Motors leave the factory with a ground shaft end and a fitted key, and both arrive scratched if nothing covers them. This part protects them until the motor is installed, then gets pulled off by hand and thrown away.
- The shaft is 22 mm across and ends 45 mm in front of the mounting face. From 8 mm in front of the face inward it is 25 mm.
- The key is 8 mm wide, reaches 14 mm from the axis, and lies between 10.5 and 42.5 mm in front of the face.
- A 40 mm shaft seal sits flush with a surface 5 mm in front of the face; it should be shielded too, but not touched.
- The carton allows 62 mm in front of the face.
- It must stay on in transit without tools or glue. 20,000 a year, for cents.

A throwaway cover that grips by its own stretch suits injection-moulded LDPE, which is soft enough not to mark a ground shaft.

The section is a circle with a bulge for the key, in a 1.2 mm wall. The bore opens toward the mouth by 0.6° a side and clears the shaft, so it releases from the mould and goes on easily. Three ribs inside do the holding. Each overlaps the shaft by about 0.2 mm at its end and fades out further in, so the grip does not depend on the whole bore's accuracy.

At the mouth the bore widens for the 25 mm part, and a 42 mm flange covers the seal. The flange stops 1.8 mm short of it and gives the fingers something to pull. The closed tip is 55.5 mm from the face, inside the carton's limit.

The part in CadQuery (millimetres):

```python
"""Shaft cap."""

import cadquery as cq

SHAFT_OUT = 45
SHAFT_USE = 37
KEY_W = 8
KEY_H = 7
KEY_FLOOR = 7
LAND_D = 24.98
CAP_TIP, CAP_WALL, CAP_BORE, CAP_DRAFT = -55.5, 1.2, 21.9, 0.6
CAP_RIB_R, CAP_RIB_W, CAP_RIB_END = 10.7, 1, -32
CAP_FLANGE_D, CAP_FLANGE_Z = 42, -8

STEP_OUT = SHAFT_USE - SHAFT_OUT


def cap_bore(more, bottom, top):
    """The cap's body from its closed end, widening upwards: the shaft with its key, and more all round."""
    length, width = KEY_FLOOR + KEY_H + 0.1 + more, KEY_W + 0.2 + 2 * more
    key = cq.Sketch().rect(length, width).vertices().fillet(0.3 + more)
    plane = cq.Workplane("XY", origin=(0, 0, bottom))
    shaft = plane.circle(CAP_BORE / 2 + more).extrude(top - bottom, taper=-CAP_DRAFT)
    return shaft.union(
        plane.center(length / 2, 0).placeSketch(key).extrude(top - bottom, taper=-CAP_DRAFT)
    )


floor, mouth = CAP_TIP + CAP_WALL, CAP_FLANGE_Z + CAP_WALL

cap = cap_bore(CAP_WALL, CAP_TIP, CAP_FLANGE_Z).faces("<Z").edges().fillet(0.6)

flange = (
    cq.Workplane("XZ")
    .moveTo(0, CAP_FLANGE_Z - 2)
    .lineTo(CAP_BORE / 2 + CAP_WALL, CAP_FLANGE_Z - 2)
    .lineTo(CAP_BORE / 2 + CAP_WALL + 2, CAP_FLANGE_Z)
    .lineTo(CAP_FLANGE_D / 2 - 0.5, CAP_FLANGE_Z)
    .tangentArcPoint((CAP_FLANGE_D / 2, CAP_FLANGE_Z + 0.5), relative=False)
    .lineTo(CAP_FLANGE_D / 2, mouth)
    .lineTo(0, mouth)
    .close()
    .revolve(360, (0, 0, 0), (0, 1, 0))
)
cap = cap.union(flange)

# the bore clears the shaft, and three ribs in it grip with 0.2 each
cap = cap.cut(cap_bore(0, floor, mouth))
land = (
    cq.Workplane("XZ")
    .polyline([
        (0, STEP_OUT - 1),
        (CAP_BORE / 2, STEP_OUT - 1),
        (LAND_D / 2 - 0.4, STEP_OUT - 0.1),
        (LAND_D / 2 + 0.3, mouth),
        (0, mouth),
    ])
    .close()
    .revolve(360, (0, 0, 0), (0, 1, 0))
)
cap = cap.cut(land)

root = (CAP_BORE + CAP_WALL) / 2
rib = (
    cq.Workplane("XZ")
    .polyline([(root, floor), (root, CAP_RIB_END + 6), (CAP_RIB_R + 0.2, CAP_RIB_END), (CAP_RIB_R, floor)])
    .close()
    .extrude(CAP_RIB_W / 2, both=True)
)
for angle in (60, 180, 300):
    cap = cap.union(rib.rotate((0, 0, 0), (0, 0, 1), angle))

result = cap
```
